A horizontal ballast tank in an underwater vehicle holds water below an air bladder. As the tank empties the bladder swells until it fills the bore, and could seal off a plain outlet. This part must let the last water out, even with the vehicle pitched up or down.

Datum: the inner face of the ported end plug, and the tank's axis.

1. The tank's bore is 52 mm, and it is 177 mm to the far plug.
2. The drain hole in the plug is 4.2 mm across, 14 mm below the axis, with 3 mm of plain depth.
3. The bladder's neck is bonded to the plug's upper half; the bladder itself begins 3 mm inside.
4. River water, at up to 7 bar.
5. The part goes in with the plug, endwise.
6. Ten a year.

Water collects at whichever end is lower, so the outlet has to reach along the whole floor. A 4 mm stainless tube with 0.5 mm wall does this, but for the first 22 mm by the ported plug, and takes little room from the tank.

It is bonded 3 mm deep into the plug's hole and runs 3.4 mm straight. Two 40° bends of 10 mm radius then bring it down 9.7 mm, to lie 0.3 mm above the floor. It ends 174 mm from the plug, 3 mm short of the far one.

Where the pipe lies along the floor, thirteen 2 mm holes, 12 mm apart, pierce only the underside. The bladder can drape over the pipe but can't follow beneath it, so the holes stay open. Together with one more by the plug they have 44 mm² against 7 mm² in the pipe's bore, so they don't throttle the flow. Type 316 suits standing river water, and both bends lie in one plane, which keeps bending simple.

Where the pipe comes down to the floor the bladder can get beneath it and, when the ported end is low, shut water in. Holes that began 36 mm from that plug would miss this water, so the row begins at 24 mm, and a fourteenth 2 mm hole pierces the underside 2 mm from the plug, in the gap before the bladder. That hole is 10 mm above the floor, but to lift the water so far takes the bladder only 0.001 bar. Its edge is 1 mm from the plug, so the epoxy must be kept out of it.

The part in build123d (millimetres):

```python
"""Drain pipe. It is bonded into the plug's drain hole and lies along the tank's floor. Its holes face the floor, where the bladder can't follow. The origin lies on the tank's axis, 8 mm outside the plug's inner face; y points up, and z out of the tank."""

import math
from build123d import *

PLAY = 0.3
CRADLE_T = 12
FRONT_CRADLE_X = 158
REAR_CRADLE_X = 352
CRADLE_FLOOR = 3
PAD_SET = 3
TANK_D = 54
TANK_WALL = 1
TANK_PORT_R = 14
TANK_TAP = 7
PLUG_L = 8
PLUG_FLANGE = 2
TANK_BORE = TANK_D - 2 * TANK_WALL
TANK_X, TANK_END = FRONT_CRADLE_X + CRADLE_FLOOR + PAD_SET + PLUG_FLANGE, REAR_CRADLE_X + CRADLE_T - CRADLE_FLOOR  # start of the tube, and face of the ported plug
TANK_L = TANK_END - PLUG_FLANGE - TANK_X
BLADDER_GAP = 3
PIPE_D, PIPE_WALL, PIPE_BEND, PIPE_NECK, PIPE_CRANK = 4, 0.5, 10, 7, 40  # the drain pipe leaves its plug straight and is cranked down to the floor
PIPE_HOLE, PIPE_HOLES = 2, range(6, 162, 12)  # from its far end
NECK_HOLE = 2  # from the plug's inner face, in the gap before the bladder
PIPE_Y = PIPE_D / 2 + PLAY - TANK_BORE / 2
PIPE_LANDS = -PLUG_L - PIPE_NECK + (PIPE_Y + TANK_PORT_R) / math.tan(math.radians(PIPE_CRANK))


def facing(at, way):
    """A place whose z points along way."""
    return Location(Plane(origin=at, z_dir=way, x_dir=(1, 0, 0) if abs(way[0]) < 0.9 else (0, 1, 0)))


def bore(places, d, depth, lead=0):
    """Sinks a hole at each place into the part that is being built, with a lead-in at its mouth."""
    mouth = [(d / 2, -lead), (d / 2 + lead, 0)] if lead else [(d / 2, 0)]
    with Locations(*places):
        add(turned([(0, 0), (0, -depth), (d / 2, -depth), *mouth]), mode=Mode.SUBTRACT)


def turned(profile):
    """A solid of revolution about z, from (radius, z) corners."""
    with BuildPart() as body:
        with BuildSketch(Plane.XZ):
            Polygon(*profile, align=None)
        revolve(axis=Axis.Z)
    return body.part


def drain_pipe_corners():
    return [(0, -TANK_PORT_R, PLUG_FLANGE - TANK_TAP), (0, -TANK_PORT_R, -PLUG_L - PIPE_NECK), (0, PIPE_Y, PIPE_LANDS), (0, PIPE_Y, PLUG_L + BLADDER_GAP - TANK_L)]


corners = drain_pipe_corners()
with BuildPart() as pipe:
    with BuildLine():
        FilletPolyline(*corners, radius=PIPE_BEND)
    with BuildSketch(Plane(corners[0])):
        Circle(PIPE_D / 2)
        Circle(PIPE_D / 2 - PIPE_WALL, mode=Mode.SUBTRACT)
    sweep()
    bore([facing((0, PIPE_Y - PIPE_D, corners[-1][2] + z), (0, -1, 0)) for z in PIPE_HOLES], PIPE_HOLE, PIPE_D)
    bore([facing((0, -TANK_PORT_R - PIPE_D, -PLUG_L - NECK_HOLE), (0, -1, 0))], PIPE_HOLE, PIPE_D)

result = pipe.part
```
